Photoresist leaves a valve block and must reach a steel elbow lower down, on the way to a filter, at 4 bar and at 8.6 bar if the line is blocked. With the origin at the bottom of the elbow's socket, which opens straight up z, the block's socket ends at (5.9, −53.1, 78.0) mm and opens along (−0.315, 0.946, 0.074). Each takes 3/8 inch (9.53 mm) tube; the nuts cover the first 16.8 mm at the elbow and 13 mm at the block. The line is flushed with PGMEA and NMP, is pushed into the block first and then lowered into the elbow together with it, and is needed 300 times a year.

The two socket axes miss each other by 11 mm, so one bend cannot join them. I use two, in PFA tube of 9.525 x 1.6, formed warm.

From the block the tube runs out 38.5 mm to its first corner and turns 81° downward. The second corner, 23.3 mm above the elbow's socket floor, turns the last 17° into the vertical.

Both bends have a radius of 30, about three tube diameters. The first bend then starts just where the block's nut ends, and the lower leg keeps 18.8 mm straight against the 16.8 mm that its nut covers. About 30 mm of straight tube lies between the bends.

The lower leg is upright, so the finished tube, some 113 mm long, goes straight down into the elbow with the block. PFA stands the solvents, and hoop stress at 8.6 bar is 1.7 MPa.

The part in FreeCAD (millimetres):

```python
"""Return tube.

The finished tube has its origin at its end in the block, z up; the bottom of the elbow's socket, the brief's origin, lies at (-5.9, 53.1, -78.0)."""

import math

import FreeCAD as App
import Part
from FreeCAD import Vector

STAGE_X = 108
LAND_Z = 160
SIDE_PORT_Z, FRONT_PORT, REAR_PORT = 184.5, -20, 28
TUBE_D = 9.525
TUBE_WALL = 1.6
TUBE_BEND = 30
SIDE_SEAT = 41.2
PORT_STUB_L, LONG_STUB_L = 31.3, 54
ELBOW_REACH, ELBOW_SHORT = 30.5, 27  # from the middle to a nut's outer end
TUBE_IN = 16.8
NOSE_IN = 7.5
BLOCK_L = 57
BLOCK_TURN, BLOCK_UP = 18, 56.5
RISER_KNEE_Z, RISER_BEND, RISER_TOWARD = 215, 12.5, 218
RETURN_OUT, RETURN_UP = 30.5, 14  # the return tube's corners, from the block's nose and from the rear elbow's
PFA_SOCKET = 8
NIPPLE_OUT = 13.5


def lift(z):
    return App.Placement(Vector(0, 0, z), App.Rotation())


def turn(angle):
    return App.Placement(Vector(), App.Rotation(Vector(0, 0, 1), angle))


def tilt(angle):
    return App.Placement(Vector(), App.Rotation(Vector(0, 1, 0), angle))


def outward(angle):
    """Points z away from the upright axis, level: so many degrees round from +x."""
    return turn(angle) * tilt(90)


def spot(place, z=0):
    return (place * lift(z)).Base


FILTER = App.Placement(Vector(-STAGE_X, 0, 0), App.Rotation())
SIDE_PORTS = {angle: lift(SIDE_PORT_Z - LAND_Z) * outward(angle) * lift(SIDE_SEAT) for angle in (FRONT_PORT, REAR_PORT)}
FRONT, REAR = (FILTER * lift(LAND_Z) * p for p in SIDE_PORTS.values())
FRONT_ELBOW = spot(FRONT, LONG_STUB_L + ELBOW_REACH - TUBE_IN)
REAR_ELBOW = App.Placement(spot(REAR, PORT_STUB_L + ELBOW_REACH - TUBE_IN), App.Rotation())
STEEL_END = REAR_ELBOW * lift(ELBOW_SHORT - NOSE_IN)
RISER_KNEE = (App.Placement(Vector(FRONT_ELBOW.x, FRONT_ELBOW.y, RISER_KNEE_Z), App.Rotation())
              * turn(RISER_TOWARD) * tilt(RISER_BEND) * turn(BLOCK_TURN - RISER_TOWARD))
BLOCK = RISER_KNEE * lift(BLOCK_UP) * outward(90)
PFA_END = BLOCK * lift(BLOCK_L / 2 + NIPPLE_OUT)
STEEL_SOCKET = TUBE_IN - NOSE_IN
RETURN_PATH = [spot(PFA_END, -PFA_SOCKET), spot(PFA_END, RETURN_OUT), spot(STEEL_END, RETURN_UP), spot(STEEL_END, -STEEL_SOCKET)]


def rounded(corners, radius):
    """Line through the corners, with an arc at each inner one."""
    edges = []
    start = corners[0]
    for before, corner, after in zip(corners, corners[1:], corners[2:]):
        back = (before - corner).normalize()
        ahead = (after - corner).normalize()
        half = back.getAngle(ahead) / 2
        trim = radius / math.tan(half)
        arc_start = corner + back * trim
        arc_end = corner + ahead * trim
        arc_middle = corner + (back + ahead).normalize() * (radius / math.sin(half) - radius)
        edges.append(Part.makeLine(start, arc_start))
        edges.append(Part.Arc(arc_start, arc_middle, arc_end).toShape())
        start = arc_end
    edges.append(Part.makeLine(start, corners[-1]))
    return Part.Wire(edges)


def bent(corners, radius, d, wall):
    """Tube along a line with rounded corners."""
    path = rounded(corners, radius)

    def rod(r):
        profile = Part.Wire([Part.makeCircle(r, corners[0], corners[1] - corners[0])])
        return path.makePipeShell([profile], True, False)

    return rod(d / 2).cut(rod(d / 2 - wall))


path = RETURN_PATH
radius = TUBE_BEND

result = bent([p - path[0] for p in path], radius, TUBE_D, TUBE_WALL)
Part.show(result)
```
